A felt pad, 8 x 14 mm and 4 mm thick, has to press up against the underside of a centrifuge disc whenever the lid is open, and this part carries and loads it. From the rotor axis and the bench, the disc's underside is at z 30.5 and the pad is centred 77 mm out; two M3 standoffs end at z 22, 36 mm out and 4 mm either side of the centre line, and screw heads below reach z 19. The pad must stop 1.1 g m² from 2,500 rpm within 6 s at a friction of 0.35, even with 1 mm worn off, and shutting the lid pushes the arm down by 3.7 mm at 86 mm out to free the disc; 3,000 a year, 50 strokes a day.

Stopping in 6 s takes 0.0011 × 262 / 6 = 48 N mm, or 1.8 N at the pad. The spring can be the arm itself: a cantilever of hard 301 strip, 15 x 0.4 mm, laser-cut and bent, with no pivot to wear.

Its first bend is set 6 degrees steeper than it sits, which is 3.6 mm at the pad and gives 3 × 15,200 × 3.6 / 38³ = 3 N. With 1 mm of felt gone, 2.2 N is left, still enough.

The lid's stroke bends it furthest, 8.2 mm from its free shape over 47 mm: 1.5 × 190,000 × 0.4 × 8.2 / 47² = 420 MPa, under half the yield of hard strip.

The root lies 4.3 mm lower than the pad's seat, so the screw heads on it stay well clear of the disc. The arm runs on to 89 mm, past the point where the lid's stroke arrives.

The part in OpenSCAD (millimetres):

```openscad
// Brake arm, drawn as it sits under the disc, with its first bend at 28 degrees.
// Make that bend 34 degrees: the 6 degrees more are the preload.

$fn = 96;
eps = 0.1;

SIDES = [1, -1];
DISC_Z = 30.5;
STRIP_T = 0.4;
STRIP_R = 1.6;
BRAKE_W = 15;
BRAKE_Z = 22;
BRAKE_HOLE = 3.4;
BRAKE_SCREWS = [for (s = SIDES) [-36, s * 4]];
PAD = [8, 14, 4];
PAD_SQUEEZE = 0.2;
PAD_Z = DISC_Z - PAD[2] + PAD_SQUEEZE;
BRAKE = [[-32, BRAKE_Z + 0.2], [-43, BRAKE_Z + 0.2], [-51, PAD_Z - 0.2], [-89, PAD_Z - 0.2]];

function heading(a, b) = atan2(b[1] - a[1], b[0] - a[0]);
function normal(angle) = [-sin(angle), cos(angle)];

// Arc round corner b, at distance d to the left of the centre line
function bend(a, b, c, r, d, steps = 12) =
    let (
        h = heading(a, b),
        turn = heading(b, c) - h,
        sr = sign(turn) * r,
        centre = b + sr / cos(turn / 2) * normal(h + turn / 2)
    )
    [for (i = [0 : steps]) centre - (sr - d) * normal(h + turn * i / steps)];

// One face of the strip, from end to end
function edge(p, r, d) =
    let (n = len(p))
    concat(
        [p[0] + d * normal(heading(p[0], p[1]))],
        [for (i = [1 : n - 2]) each bend(p[i - 1], p[i], p[i + 1], r, d)],
        [p[n - 1] + d * normal(heading(p[n - 2], p[n - 1]))]
    );

function reverse(p) = [for (i = [len(p) - 1 : -1 : 0]) p[i]];

module strip(corners, width) {
    r = STRIP_R + STRIP_T / 2;
    rotate([90, 0, 0])
        linear_extrude(height = width, center = true)
            polygon(concat(
                edge(corners, r, STRIP_T / 2),
                reverse(edge(corners, r, -STRIP_T / 2))
            ));
}

module arm() {
    difference() {
        strip(BRAKE, BRAKE_W);
        for (p = BRAKE_SCREWS)
            translate([p[0], p[1], BRAKE_Z - eps])
                cylinder(h = STRIP_T + 2 * eps, d = BRAKE_HOLE);
    }
}

arm();
```
